Cover for the tubes of a small bench heater. It keeps warmth in and draughts out while the user watches the tubes. Origin at the centre of the seat, z up, in mm.

- It rests by its own weight on a flat seat, 91 × 59.5 outside.
- A neck, 85.7 × 54.2 with 1.5 corner radii, rises 4 above the seat and must stop the lid from sliding off.
- Capped tubes reach z = 15 and stand within 78 × 43.
- The top may reach z = 38.
- Air below it reaches 100 °C.
- A gloved hand lifts it off and puts it back many times a day, with less than 1 N.
- Wiped with 70% alcohol.
- 3,000 a year.

The lid has to be clear and keep its shape over air at 100 °C. Acrylic softens about there, so I take polycarbonate, moulded in a polished cavity.

It is a plain box, 91 × 59.5 × 25 mm, with 2.2 mm walls. The inside is 86.6 × 55.1 mm at the rim, which leaves about 0.45 mm a side round the neck: loose enough to drop on, and too tight to slide off. The ceiling is at 22.8 mm, so it clears the capped tubes by 7.8 mm.

Inside and outside both have 0.6° of draft in the same direction, which keeps the walls even and lets the part leave the core. The upper edges are rounded, 1 mm outside and 0.8 mm inside. It weighs about 32 g, so it lifts with 0.3 N, and its 25 mm sides are grip enough without a knob.

The part in OpenSCAD (millimetres):

```openscad
// Lid.

$fn = 96;

LEAST_DRAFT = 0.6;
LID_W = 91;
LID_D = 59.5;
LID_H = 25;
LID_WALL = 2.2;
LID_R = 3.5;
LID_EDGE_R = 1;
INNER_EDGE_R = 0.8;

eps = 0.01;
ARC_STEPS = 24;

// Rounded block that narrows upwards from z = 0, with its top edge filleted.
// below carries the drafted walls on under z = 0.
module drafted_block(w, d, h, r, edge_r, below = 0) {
    slope = tan(LEAST_DRAFT);
    arc_x = r - (h - edge_r) * slope - edge_r / cos(LEAST_DRAFT);
    arc = [
        for (i = [0 : ARC_STEPS])
            let (a = LEAST_DRAFT + (90 - LEAST_DRAFT) * i / ARC_STEPS)
            [arc_x + edge_r * cos(a), h - edge_r + edge_r * sin(a)]
    ];

    hull()
        for (x = [-1, 1], y = [-1, 1])
            translate([x * (w / 2 - r), y * (d / 2 - r), 0])
                rotate_extrude()
                    polygon(concat(
                        [[0, -below], [r + below * slope, -below]],
                        arc,
                        [[0, h]]
                    ));
}

difference() {
    drafted_block(LID_W, LID_D, LID_H, LID_R, LID_EDGE_R);
    drafted_block(LID_W - 2 * LID_WALL, LID_D - 2 * LID_WALL, LID_H - LID_WALL,
                  LID_R - LID_WALL, INNER_EDGE_R, below = eps);
}
```
